- End stop for the tilting wrist of a robot; it also backs the edges of a nylon throat cover.
- Datum: the wrist axis; x toward the elbow, z up, in mm.
- It is screwed against the cover at x 85, into M4 threads at z ±42 in the wall behind.
- The wrist's nose is 76 across and reaches from 50 to 74 out from the axis. It must meet a bumper flat when tilted 128° up or down from straight ahead.
- Bumpers: polyurethane, 16 diameter, 7 high, each held by one M4 screw.
- The cover's two lips end at x 65, with inner faces at z ±54. An M3 screw passes through each at x 71.
- Load: the drive's 29 N m peak and 14 N m of weight, 62 from the axis: 700 N on one bumper.
- The fork round it is 69 wide. 150 a year.

Both bumper seats must be slanted, and everything else is a flat profile. So the block is cut by laser from 20 mm aluminium plate, and the slants come with the outline. Only the holes through its edges are drilled and tapped, in a jig.

To meet the nose flat at 128°, a bumper's seat lies 38 + 7 = 45 mm from the nose's centre line. That puts it at x 73.6, z ±21. Each seat is 17.7 mm long for the 16 mm bumper.

Beside the seats the block thins to a 6 mm web, which the M4 screws pass. Of the 700 N, 550 push toward the wall. If the block spans only from screw to screw, the web sees 370 N x 14 mm = 5.2 N m, or 43 MPa on 20 x 6 mm, well within this alloy.

At each end a horn reaches out to x 66 under the lip and takes its M3 screw.

The part in FreeCAD (millimetres):

```python
"""Stop block, drawn lying on its side: x runs from the elbow toward the wrist, whose axis is at x 386, so the brief's x is 386 less this one.
y is the brief's z, and z runs through the plate's thickness."""

import math
import FreeCAD as App
import Part
from FreeCAD import Vector

FOREARM = 386  # along axis 4 to the wrist centre
RANGES = ((-170, 170), (-95, 135), (-90, 155), (-200, 200), (-125, 125), (-2700, 2700))
X, Y, Z = Vector(1, 0, 0), Vector(0, 1, 0), Vector(0, 0, 1)
PITCH = {2: 0.4, 3: 0.5, 4: 0.7, 5: 0.8, 6: 1.0, 8: 1.25, 10: 0.75, 12: 1.0, 16: 1.0, 20: 1.0}
CLEAR = {2: 2.4, 3: 3.4, 4: 4.5, 5: 5.5, 6: 6.6, 8: 9}
RUN_ON = 2  # pitches that the tap drill runs on past a blind thread


def polar(r, degrees):
    return r * math.cos(math.radians(degrees)), r * math.sin(math.radians(degrees))


def through(at, way, d, depth):
    """The room of a plain hole whose mouth faces the given way."""
    return Part.makeCylinder(d / 2, depth, at, way * -1)


def tapped(at, way, d, depth):
    """The room of a blind thread, with its tap drill and the drill's point."""
    core, floor = d / 2 - PITCH[d] / 2, depth + RUN_ON * PITCH[d]
    down = way * -1
    return [
        Part.makeCylinder(d / 2, depth, at, down),
        Part.makeCylinder(core, floor, at, down),
        Part.makeCone(core, 0, core * math.tan(math.radians(20)), at + down * floor, down),
    ]


BUMPER_D = 16
BUMPER_H = 7
TRIM = 3
CROTCH_5 = 298
THROAT = 321
BLOCK_T, BLOCK_FOOT, BLOCK_TOP = 20, 6, 54  # the stop block of axis 5, which also backs the two lips
LIP_X = 315
NOSE_X = 50
NOSE_END = 74
NOSE_R = 38
BLOCK_FACE = CROTCH_5 + TRIM + BLOCK_FOOT
NOSE_WAY = Vector(*polar(1, RANGES[4][1] + 3), 0)
BUMPER_WAY = NOSE_WAY.cross(Z)
BUMPER_SEAT = X * FOREARM + NOSE_WAY * ((NOSE_X + NOSE_END) / 2) - BUMPER_WAY * (NOSE_R + BUMPER_H)
BLOCK_HORN = [(THROAT - 1, BLOCK_TOP), (THROAT - 1, BLOCK_TOP - 1), (LIP_X - 0.5, 46.5), (BLOCK_FACE, 46.5)]  # the nose ring passes under it
BLOCK_HOLES = [through(Vector(BLOCK_FACE, y, BLOCK_T / 2), X, CLEAR[4], BLOCK_FOOT) for y in (42, -42)]
BUMPER_THREADS = []
for up in (1, -1):
    BUMPER_THREADS += tapped(Vector(BUMPER_SEAT.x, up * BUMPER_SEAT.y, BLOCK_T / 2), Vector(BUMPER_WAY.x, up * BUMPER_WAY.y, 0), 4, 6)
LIP_THREADS = [through(Vector(LIP_X, up * BLOCK_TOP, BLOCK_T / 2), Y * up, 3, 8) for up in (1, -1)]


def block_outline():
    seat = [BUMPER_SEAT + NOSE_WAY * along for along in ((BLOCK_FACE - BUMPER_SEAT.x) / NOSE_WAY.x, -BUMPER_D / 2 - 1)]
    half = [(CROTCH_5 + TRIM, BLOCK_TOP), *BLOCK_HORN, *((spot.x, spot.y) for spot in seat)]
    points = [Vector(x, y, 0) for x, y in [(x, -z) for x, z in half] + half[::-1]]
    return Part.Face(Part.makePolygon(points + points[:1]))


part = block_outline().extrude(Z * BLOCK_T)
part = part.cut(BLOCK_HOLES + BUMPER_THREADS + LIP_THREADS)

result = part
Part.show(result)
```
